The dark front window of a laboratory instrument lies in a pocket of the white housing, 373.8 × 289 mm with 22.4 mm corners and 3 mm deep, whose face leans back 6°. From the pocket's centre, three drawer fronts, each 97.2 mm wide and 48.6 mm high at 98 mm pitch, slide out horizontally through it 40.2 mm below; three light bars of 84 × 3 mm stand 7 mm above, at the same pitch, and end 4 mm over the pocket's floor. Conductive foam pads press on its back, three of them 23 mm above the centre and one 104 mm below and 140 mm to the right, and must sense a gloved finger that touches with under 1 N; the front is wiped with 70% ethanol, and 1,200 are needed a year.

Touch keys need an insulating sheet in front of their pads, so metal is out. I use polycarbonate with a hard coat, which takes the ethanol, and rout it from flat sheet; at 1,200 a year that needs no mould.

The sheet is 4 mm thick, so it ends flush with the light bars and stands 1 mm proud of the housing. Its rim has a 30° bevel, 2.5 mm wide and 2.5 × tan 30° = 1.4 mm deep. That is more than the 1 mm that stands out, so no square edge catches a glove or a cloth.

One opening of 295.2 × 51 mm serves all three drawers. It leaves 1 mm at each end and slightly less above, where the lean takes some of the height. Its corners have a 5.5 mm radius and the light bars' slots have round ends, as a rotating cutter leaves them. The slots are 84.3 × 3.3 mm, about 0.2 mm clear of the bars all round. There are no screw holes: the sheet is taped into its pocket.

CAD program (build123d, mm):

```python
"""Fascia. Its printed key symbols are left off."""

from math import cos, radians, tan
from build123d import *

CUT = Mode.SUBTRACT
LEAN = 6
FASCIA_SIZE = (373, 288)
FASCIA_R = 22
FASCIA_T = 4
FASCIA_Z = 248
BEVEL, OPENING_BEVEL, BEVEL_ANGLE = 2.5, 1.2, 30
LANE, FRONT_Z, FRONT_SIZE, FRONT_R = 98, 208, (97.2, 48.6), 5
LANES = (-LANE, 0, LANE)
OPENING = (2 * LANE + FRONT_SIZE[0] + 2, FRONT_SIZE[1] + 2.4)
BAR_SIZE, BAR_Z = (84, 3), 255

def up(z):
    return (z - FASCIA_Z) / cos(radians(LEAN))
with BuildPart() as fascia:
    with BuildSketch():
        RectangleRounded(*FASCIA_SIZE, FASCIA_R)
        with Locations((0, up(FRONT_Z))):
            RectangleRounded(*OPENING, FRONT_R + 0.5, mode=CUT)
    extrude(amount=-FASCIA_T)
    for rim, wide in ((lambda f: f.outer_wire(), BEVEL), (lambda f: f.inner_wires()[0], OPENING_BEVEL)):
        face = fascia.faces().sort_by(Axis.Z)[-1]
        chamfer(rim(face).edges(), wide, wide * tan(radians(BEVEL_ANGLE)), reference=face)
    with BuildSketch():
        with Locations(*[(x, up(BAR_Z)) for x in LANES]):
            SlotOverall(BAR_SIZE[0] + 0.3, BAR_SIZE[1] + 0.3)
    extrude(amount=-FASCIA_T, mode=CUT)

result = fascia.part
```
